Four legs hold a heated aluminium platen above the sheet-steel floor of its well. They must let it grow sideways without letting it lift off.

- Datum: the floor's top face. The platen's underside lies 19 mm above it and has M5 blind threads, 10 mm deep, at (±115, ±52) from the centre.
- The floor is 1 mm thick. Under each thread it has a slot 8.3 mm wide and 10.3 mm long, pointing at the centre.
- Between 20 and 260 °C each leg slides 126 x 0.0000236 x 240 = 0.7 mm along its slot.
- Below the floor there is a free space 26 mm across and 15 mm deep, open during assembly.
- Platen and work weigh up to 50 N. The unit is laid on its side for service.
- Each leg may pass 0.05 W/K at most. Solvent vapour is present.
- 2,000 legs a year.

A leg that slides yet holds down needs a shoulder on both sides of the floor. The upper one is a 14 mm foot. Below it, an 8 mm spigot reaches 1.2 mm down through the 1 mm floor. An M5 screw and a large washer pull tight against the spigot's end, which leaves 0.2 mm of play, so the leg is held but never clamped.

The foot also keeps the slot covered: even across its 12 mm spanner flats, 6 - 0.7 = 5.3 mm remains on the short side with the platen centred, and the slot reaches 5.15 mm. If the platen shifts, the washer still covers it.

Material follows from the heat. In 304 the 8 mm shank passes 0.016 x 50 / 19 = 0.042 W/K; aluminium would pass about ten times that. The weight, some 13 N a leg, is slight.

On top, an M5 stud 8 mm long stays 2 mm short of the thread's bottom, and a relief at its root lets the shoulder seat on the platen. The whole leg is turned from bar, then the flats are milled.

CAD program (FreeCAD, mm):

```python
"""Platen leg."""

import FreeCAD as App
import Part
from FreeCAD import Vector

THIN = 1.0


def pair(pitch):
    return [(-pitch / 2, 0), (pitch / 2, 0)]


POST_D = 8
STUD_L, RELIEF_D, RELIEF_W, POST_THREAD, FLATS_H = 8, 3.9, 1.5, 9.5, 4  # M5 at both ends
LEG_H = 19
LEG_FOOT = 14
LEG_FLATS = 12
SPIGOT = THIN + 0.2


def make_ring(d, bore, height):
    return Part.makeCylinder(d / 2, height).cut(Part.makeCylinder(bore / 2, height))


height = LEG_H
foot = LEG_FOOT

bottom = -SPIGOT
stud = Part.makeCylinder(2.5, STUD_L, Vector(0, 0, height))
top_edges = [e for e in stud.Edges if e.CenterOfMass.z > height + STUD_L - 0.01]
stud = stud.makeChamfer(0.6, top_edges)
stud = stud.cut(make_ring(POST_D, RELIEF_D, RELIEF_W).translated(Vector(0, 0, height)))

post = Part.makeCylinder(POST_D / 2, height - bottom, Vector(0, 0, bottom))
post = post.multiFuse([stud, Part.makeCylinder(foot / 2, FLATS_H)]).removeSplitter()
post = post.cut(Part.makeCylinder(2.5, POST_THREAD, Vector(0, 0, bottom)))
for x, y in pair(LEG_FLATS + 2):
    post = post.cut(Part.makeBox(2, LEG_FOOT, FLATS_H, Vector(x - 1, y - LEG_FOOT / 2, 0)))

result = post.removeSplitter()
Part.show(result)
```
